The neck of a pipette's autoclaved head (121 °C, 5,000 a year) joins the piston case to the handle; sizes run from its underside and axis. Below 5.5 up, the case's halves grip it between faces 3.48 either side of the axis with two M2 screws at ±4.5, 2.3 up; it holds a Ø5 × 32 guide bush on the axis from the underside up, grooved to Ø4.2 from 2 to 3.5, and seats a Ø6.8 return spring of 9 N at 7 up. The handle's socket, Ø14.1 to 14.4 inside and Ø18 outside, ends at 22 up and reaches over the neck to 28, a collar and a washer of Ø14.2 × 16.8 press up toward it at 20.7 with 140 N, and two ejector legs, 4 wide and 5 to 6.9 from the axis in front and behind, slide past all this until their ring lands on the neck's top at 28 with up to 60 N.

Steam and a lasting clamp load call for PPS with 40% glass. The stem is moulded round the bush, which a side core holds on the axis, so no press fit has to survive the heat. Plastic fills the bush's groove and keys it.

The body is Ø14. A rim of Ø16.6 between 20.7 and 22 mm takes the clamp. The ejector's legs need ways 4.3 mm wide cut through it, which leave about 48 mm² on the washer: 140/48 = 3 MPa. The ways start 4.9 mm from the axis, so 1.1 mm of wall remains to the bore.

That bore widens from Ø7.2 at the spring's seat to Ø7.6 at the top, clear of the spring and drafted for the core. A slot 1.5 mm high at its floor lets condensed steam drain out.

The foot has two flats for the case to grip. The shoulders above them stand on the case, so upward pushes on the tips bypass the screws.

The part in CadQuery (millimetres):

```python
"""Stem."""

import math

import cadquery as cq

FINE = 0.5  # degrees: on faces that others rest on
FRONT, BACK = -1, 1
CYLINDER = 6.8
CYLINDER_PLAY = 0.16
WALL = 1.5
CASE_TOP = 62.5
CASE_SPLIT = (CYLINDER + CYLINDER_PLAY) / 2
STEM_SCREWS = [(-4.5, 59.3), (4.5, 59.3)]
KEY_Z = 2
BUSH, BUSH_GROOVE, BUSH_GROOVE_WIDTH = 5, 4.2, 1.5
STEM, STEM_LENGTH, STEM_FOOT, STEM_FLOOR, STEM_FLANGE, STEM_RIM, STEM_BORE = 14, 28, 5.5, 7, 20.7, 16.6, 7.6
STEM_Z = CASE_TOP - STEM_FOOT
LEG_WIDTH = 4
LEG_Y = 5
THREAD_LENGTH = 5
RIM_TOP = STEM_LENGTH - 1 - THREAD_LENGTH


def lean(start, end):
    """How far a wall with the fine draft leans out between two depths."""
    return abs(end - start) * math.tan(math.radians(FINE))


stem = (
    cq.Workplane("XZ")
    .polyline([
        (BUSH / 2, 0),
        (STEM / 2, 0),
        (STEM / 2, STEM_FLANGE),
        (STEM_RIM / 2, STEM_FLANGE),
        (STEM_RIM / 2, RIM_TOP),
        (STEM / 2, RIM_TOP),
        (STEM / 2, STEM_LENGTH),
        (STEM_BORE / 2, STEM_LENGTH),
        (STEM_BORE / 2 - 0.2, STEM_FLOOR),
        (BUSH / 2, STEM_FLOOR),
        # the groove keys the bush in the stem
        (BUSH / 2, KEY_Z + BUSH_GROOVE_WIDTH),
        (BUSH_GROOVE / 2, KEY_Z + BUSH_GROOVE_WIDTH),
        (BUSH_GROOVE / 2, KEY_Z),
        (BUSH / 2, KEY_Z),
    ])
    .close()
    .revolve(360, (0, 0, 0), (0, 1, 0))
)

for side in (FRONT, BACK):
    # flats of the foot; the shoulders over them stand on the case
    start, end = side * CASE_SPLIT, side * STEM
    flat = (
        cq.Workplane("YZ")
        .polyline([(start, -1), (end, -1), (end, STEM_FOOT + lean(start, end)), (start, STEM_FOOT)])
        .close()
        .extrude(STEM, both=True)
    )
    # ways for the ejector fork
    start = side * (LEG_Y - 0.1)
    near = (LEG_WIDTH + 0.3) / 2
    far = near + lean(start, end)
    way = (
        cq.Workplane("XY", origin=(0, 0, -1))
        .polyline([(-near, start), (near, start), (far, end), (-far, end)])
        .close()
        .extrude(STEM_LENGTH + 2)
    )
    stem = stem.cut(flat).cut(way)

# for two screws through the foot, and to drain the bore
holes = (
    cq.Workplane("XZ")
    .pushPoints([(x, z - STEM_Z) for x, z in STEM_SCREWS])
    .circle(2.2 / 2)
    .moveTo(0, STEM_FLOOR + WALL / 2)
    .rect(WALL, WALL)
    .extrude(STEM, both=True)
)

result = stem.cut(holes)
```
